A 14 kg battery, 210 x 460 x 96 mm, rides under a vehicle's deck and is drawn out sideways, toward -Y, over a door hinged at the floor; this part houses it. It hangs between two beams 268 mm apart, with M5 threads at y ±50 and ±145, and must leave their 20 mm cable ways at y ±110 on the same line open. The frame's side members begin at y ±167, with undersides 24 mm below that line; the housing may reach 165 mm below it and out to y -360. The battery stands from y -240 to 220 with 7 mm of squeezed padding behind it, and needs screw points in the floor for guides, straps, a stop, a fuse holder and a shunt, and rivet holes for the door's 75 mm hinge. Three power leads pass 45 mm below the line of threads: two through the -X side at y -60, and one through both sides at y 12. Design for 2 g in a van, dry use and 40 a year.

Floor, two sides and back wall fold from one 2 mm blank of 304, laser-cut with all its holes; the front stays open for the battery. At 40 a year that beats any drawn or moulded tray.

- The outside is 268 mm wide, the full space between the beams, with no play. Fold it to 268 +0/-1: the sides are free at the top, so they spring in by hand if the frame is tight, and the screws draw them out to the beams. This leaves 27 mm on each side of the battery for guides.
- Between y ±162 the sides rise as tabs to meet the screws, 5 mm clear of the side members. Elsewhere they stop 7 mm below those members.
- Two notches in each side, 36 mm wide, keep the cable ways open.
- Eight M5 screws carry the battery, the box's own 5.6 kg and about 3 kg of door, guides and fittings. The weight of these 22.6 kg plus 2 g is about 665 N, or 83 N each on average, which is little for an M5 even if the share is uneven.
- The floor takes clinch nuts, so screws go in from above. They must be the hardened kind for stainless sheet, as ordinary ones don't bite into 304. A small notch at the front edge clears the hinge.
- Three 25 mm holes take grommets for the power leads.

The part in FreeCAD (millimetres):

```python
"""Battery box. Z is the height above the ground, and the line of the beams' threads is z = 285; x = 0 is midway between the beams."""

import math

import FreeCAD as App
import Part
from FreeCAD import Vector

DECK_Z = 313
SHEET, SHEET_R = 2, 2  # stainless sheet and its inner bend radius
CLEAR = {3: 3.4, 4: 4.5, 5: 5.5, 6: 6.6, 8: 9, 10: 11}
CLINCH = {3: (4.2, 6.3, 1.5), 4: (5.4, 7.9, 2), 5: (6.4, 8.7, 2)}  # self-clinching nut: hole, collar and its height
BEARER_T = 6
FRAME_TOP = DECK_Z - SHEET
BEARER_Z = FRAME_TOP - BEARER_T  # top of the two beams
CROSS_H = 40
CROSS_Z = BEARER_Z - CROSS_H / 2
WAY_Y = 110
BOX_W, BOX_FRONT, BOX_BOTTOM, BOX_TOP = 268, -356, 128, 256
BOX_TAB_Y, BOX_TAB_TOP, BOX_NOTCH, BOX_SCREWS_Y = 162, 302, 36, (-145, -50, 50, 145)
BOX_INSIDE = BOX_FRONT + SHEET
HINGE_L = 75
HINGE_T = 1.5
HINGE_K = 6.8
HINGE_HOLES = ((-28, 12.4), (0, 16.4), (28, 12.4))
HINGE_Y = BOX_INSIDE + HINGE_T - HINGE_K / 2
HINGE_NOTCH, RIVET_HOLE = 4, 3.3
BATTERY, BATTERY_Y = (210, 460, 96), -10
PAD = (60, 30, 10)
PAD_SQUEEZE = 3
BUTT_SCREWS_AT = (70, 24)
BATTERY_FRONT = BATTERY_Y - BATTERY[1] / 2
BOX_BACK = BATTERY_FRONT + BATTERY[1] + PAD[2] - PAD_SQUEEZE + SHEET
STRAP_Y = (-100, 100)
STRAP_SCREW_X = 121
FUSE_X = 119
FUSE_Y = -197
FUSE_SCREWS = 80
LEAD_Z, MAINS_Y, FEED_Y, GROMMET_D = 240, -60, 12, 25  # power leads through the box's walls
SIDES = (-1, 1)
X, Y, Z = Vector(1, 0, 0), Vector(0, 1, 0), Vector(0, 0, 1)


def grid(pitch, middle=(0, 0)):
    """Two or four places about a middle."""
    return sorted({(middle[0] + i * pitch[0] / 2, middle[1] + j * pitch[1] / 2) for i in SIDES for j in SIDES})


def outline(corners, across):
    """An upright face through square corners (across, z) or (across, z, radius)."""
    points = [across * c[0] + Z * c[1] for c in corners]
    bends = []
    for before, point, after, corner in zip([points[-1], *points], points, [*points[1:], points[0]], corners):
        radius = corner[2] if len(corner) > 2 else 0
        back = (before - point).normalize() * radius
        on = (after - point).normalize() * radius
        bends.append((radius, point + back, point + (back + on) * (1 - math.sqrt(0.5)), point + on))
    edges = []
    for (radius, start, middle, end), following in zip(bends, [*bends[1:], bends[0]]):
        if radius:
            edges.append(Part.Arc(start, middle, end).toShape())
        edges.append(Part.makeLine(end, following[1]))
    return Part.Face(Part.Wire(edges))


def bent(line, across, t=SHEET, r=SHEET_R):
    """The section of a sheet whose middle line turns square at these points."""
    ways = [(Vector(*b, 0) - Vector(*a, 0)).normalize() for a, b in zip(line, line[1:])]
    left, right = [], []
    for point, come, go in zip(line, [ways[0], *ways], [*ways, ways[-1]]):
        turn = round(come.cross(go).z)
        along = (come + go) * (t / 2 if turn else t / 4)
        for edge, side in ((left, 1), (right, -1)):
            radius = [r if turn == side else r + t] if turn else []
            edge.append((point[0] - side * along.y, point[1] + side * along.x, *radius))
    return outline(left + right[::-1], across)


def extrude_both(face, way):
    """A face extruded by this vector each way."""
    return face.translated(way * -1).extrude(way * 2)


BEND = SHEET + SHEET_R  # outer radius of a fold
WALL_TOP = BOX_TOP - SHEET
BOX_WALL = [(BOX_INSIDE, BOX_BOTTOM), (BOX_BACK - BEND, BOX_BOTTOM), (BOX_BACK - BEND, WALL_TOP), (BOX_TAB_Y, WALL_TOP, 3), (BOX_TAB_Y, BOX_TAB_TOP, 5),
            *[corner for y in (WAY_Y, -WAY_Y) for corner in ((y + BOX_NOTCH / 2, BOX_TAB_TOP, 3), (y + BOX_NOTCH / 2, CROSS_Z - BOX_NOTCH / 2, 8),
                                                             (y - BOX_NOTCH / 2, CROSS_Z - BOX_NOTCH / 2, 8), (y - BOX_NOTCH / 2, BOX_TAB_TOP, 3))],
            (-BOX_TAB_Y, BOX_TAB_TOP, 5), (-BOX_TAB_Y, WALL_TOP, 3), (BOX_INSIDE, WALL_TOP, SHEET_R + 0.5)]
BOX_GROMMETS = [(-1, MAINS_Y), (-1, FEED_Y), (1, FEED_Y)]
STRAP_SCREWS = [(side * STRAP_SCREW_X, y) for y in STRAP_Y for side in SIDES]
BUTT_SCREWS = grid((BUTT_SCREWS_AT[0], 0), (0, BATTERY_FRONT - BUTT_SCREWS_AT[1]))
FLOOR_SCREWS = grid((2 * FUSE_X, FUSE_SCREWS), (0, FUSE_Y))
FLOOR_RIVETS = [(x, HINGE_Y + out) for x, out in HINGE_HOLES]

x, z = BOX_W / 2 - SHEET / 2, BOX_BOTTOM + SHEET / 2
box = extrude_both(bent([(-x, BOX_TAB_TOP), (-x, z), (x, z), (x, BOX_TAB_TOP)], X), Y * -BOX_FRONT)
box = box.common(extrude_both(outline(BOX_WALL, Y), X * BOX_W))
back_wall = bent([(0, z), (BOX_BACK - SHEET / 2, z), (BOX_BACK - SHEET / 2, WALL_TOP)], Y)
box = box.fuse(extrude_both(back_wall, X * (BOX_W / 2 - BEND))).removeSplitter()

cuts = [Part.makeCylinder(CLEAR[5] / 2, BOX_W, Vector(-BOX_W / 2, y, CROSS_Z), X) for y in BOX_SCREWS_Y]
for side, y in BOX_GROMMETS:
    cuts.append(Part.makeCylinder(GROMMET_D / 2, SHEET, Vector(side * x - SHEET / 2, y, LEAD_Z), X))
for d, places in ((CLINCH[5][0], STRAP_SCREWS + BUTT_SCREWS), (CLINCH[4][0], FLOOR_SCREWS), (RIVET_HOLE, FLOOR_RIVETS)):
    for place in places:
        cuts.append(Part.makeCylinder(d / 2, SHEET, Vector(*place, BOX_BOTTOM)))
cuts.append(Part.makeBox(HINGE_L + 2, HINGE_NOTCH, SHEET, Vector(-(HINGE_L + 2) / 2, BOX_INSIDE - HINGE_NOTCH / 2, BOX_BOTTOM)))

result = box.cut(cuts).removeSplitter()
Part.show(result)
```
